This part steadies the lower end of an upright engine crankshaft against its drive belt. Datum: the crank's axis, and the upper face of the bearing.

- Bearing 6902, 28 mm outside and 7 mm high, put in from above. A 19 mm washer and a screw head hang below its inner ring and must pass.
- The belt pulls the shaft aft with about 700 N at up to 8,400 rpm.
- Frame plates stand 62 mm to each side. M5 screws come through their slots 12 mm ahead of and behind the axis, 6 mm below datum.
- Four posts from the engine land at datum height, 26 mm fore and aft and 48 mm to each side, with spigots of 8 × 5 mm and M5 threads.
- Two M5 jack screws pull from the front, 24 mm to each side and 6 mm below datum.
- Screw heads turn 3 mm above datum, near the axis.
- 100 a year.

Everything meets in one flat bridge between the frame plates, so I mill it from 12 mm of 6061. At 12 mm the side screws, 6 mm down, lie at mid-thickness, and the top stays flush with the bearing, clear of the screw heads that turn above.

The bearing seat is 7 mm deep. Below it a 23 mm hole lets the washer through and leaves a ledge 2.5 mm wide under the outer ring. The posts' spigots drop into 8 mm seats cut in the same set-up, so bearing and engine line up by machining and not by adjustment.

The ends are 66 mm wide to surround the post seats, and the waist is 46 mm. The jack threads enter the front edge of the waist and run 16 mm deep, with the drill a little further. That is why both lightening windows lie only in the rear half. The frame screws have 11 mm of thread in the flanks.

The part in build123d (millimetres):

```python
"""Crank plate. The origin lies on the crank's axis in the plate's underside, 12 mm below the datum; x points forward and z up."""

import math
from build123d import *

CLEAR = {3: 3.4, 4: 4.5, 5: 5.5, 6: 6.6, 8: 9}  # clearance holes
PITCH = {3: 0.5, 4: 0.7, 5: 0.8, 6: 1, 8: 1.25}
CORE = {3: 2.5, 4: 3.3, 5: 4.2, 6: 5, 8: 6.8}  # tap drills
LEAD = 0.5  # lead-in chamfer of seats and shaft ends
BEARING_FIT = 0.01
BEARINGS = {"688": (8, 10.6, 16, 5), "F6900": (10, 13.8, 22, 6), "6802": (15, 17.9, 24, 5), "6902": (15, 19.2, 28, 7), "6002": (15, 20.4, 32, 9),
            "6003": (17, 22.8, 35, 10), "6904": (20, 25.5, 37, 9), "6004": (20, 27, 42, 12), "6005": (25, 32, 47, 12),
            "6808": (40, 44, 52, 7)}  # bore, inner ring, outside, width
INSIDE = 62  # half the room between the side plates
DECK_T = 12
BELT_PLATE_HOLES = (-12, 12)
CARRIER_POSTS, CARRIER_SPIGOT = [(x, y) for x in (-26, 26) for y in (-48, 48)], (8, 5)
JACK_Y = 24
BELT_PLATE_HALF = 23
DOWN = (Align.CENTER, Align.CENTER, Align.MAX)
X, Y, Z = Vector(1, 0, 0), Vector(0, 1, 0), Vector(0, 0, 1)
SIDES = (-1, 1)  # right, left


def at(point, way=Z, x=None):
    """The place at point whose z axis is way."""
    return Plane(Vector(point), x_dir=x, z_dir=way).location


def outline(corners):
    """A flat face through corners (u, v) or (u, v, radius)."""
    points, ends, edges = [Vector(c[:2]) for c in corners], [], []
    for corner, before, p, after in zip(corners, points[-1:] + points, points, points[1:] + points):
        a, b = (before - p).normalized(), (after - p).normalized()
        radius, half = sum(corner[2:]), math.radians(a.get_angle(b)) / 2
        ends.append([p + side * (radius / math.tan(half)) for side in (a, b)])
        if radius:
            edges.append(Edge.make_three_point_arc(ends[-1][0], p + (a + b).normalized() * (radius / math.sin(half) - radius), ends[-1][1]))
    edges += [Edge.make_line(a[1], b[0]) for a, b in zip(ends, ends[1:] + ends) if (a[1] - b[0]).length > 1e-6]
    face = Face(Wire.combine(edges, 1e-6)[0])
    return face if face.normal_at().Z > 0 else -face


def oblong(u0, u1, v0, v1, *radius):
    return [(u0, v0, *radius), (u1, v0, *radius), (u1, v1, *radius), (u0, v1, *radius)]


def mirrored(half):
    """The corners of one half, and those of the other across u = 0."""
    return half + [(-c[0], *c[1:]) for c in reversed(half) if c[0]]


def slab(corners, low, high, plane=Plane.XY, mode=Mode.ADD):
    """An outline on plane, extruded from low to high."""
    extrude(plane.offset(low) * outline(corners), high - low, dir=plane.z_dir, mode=mode)


def drill(places, d, depth, lead=0):
    """Holes that go down from their places, with a lead-in at the mouth."""
    with Locations(*places):
        Cylinder(d / 2, depth, align=DOWN, mode=Mode.SUBTRACT)
        if lead:
            Cone(d / 2, d / 2 + lead, lead, align=DOWN, mode=Mode.SUBTRACT)


def tap(places, d, depth):
    """Blind threads, drilled three pitches deeper."""
    drill(places, d, depth)
    drill(places, CORE[d], depth + 3 * PITCH[d])


def on(points, z):
    return [(x, y, z) for x, y in points]


def flanks(points, half=INSIDE):
    """Places (x, z) on the right and then the left face, looking out."""
    return [at((x, side * half, z), Y * side) for side in SIDES for x, z in points]


def bearing_plate(size, corners):
    """Holds a shaft's lower end against the belt's pull."""
    _, _, d, wide = BEARINGS[size]
    slab(corners, 0, DECK_T)
    drill([(0, 0, DECK_T)], d - BEARING_FIT, wide, LEAD)
    drill([(0, 0, DECK_T)], d - 5, DECK_T)
    tap(flanks([(x, DECK_T / 2) for x in BELT_PLATE_HOLES]), 5, 11)


def carrier_seats(places):
    drill(places, CARRIER_SPIGOT[0], CARRIER_SPIGOT[1] + 1)
    drill(places, CLEAR[5], DECK_T)


end = [(BELT_PLATE_HALF, 34, 7), (33, 40, 5), (33, INSIDE, 5)]
with BuildPart() as plate:
    bearing_plate("6902", mirrored([(x, -y, r) for x, y, r in reversed(end)] + end))
    carrier_seats(on(CARRIER_POSTS, DECK_T))
    tap([at((BELT_PLATE_HALF, side * JACK_Y, DECK_T / 2), X) for side in SIDES], 5, 16)
    for side in SIDES:
        slab(oblong(-17, -1, side * 32 - 12, side * 32 + 12, 7), 0, DECK_T, mode=Mode.SUBTRACT)

result = plate.part
```
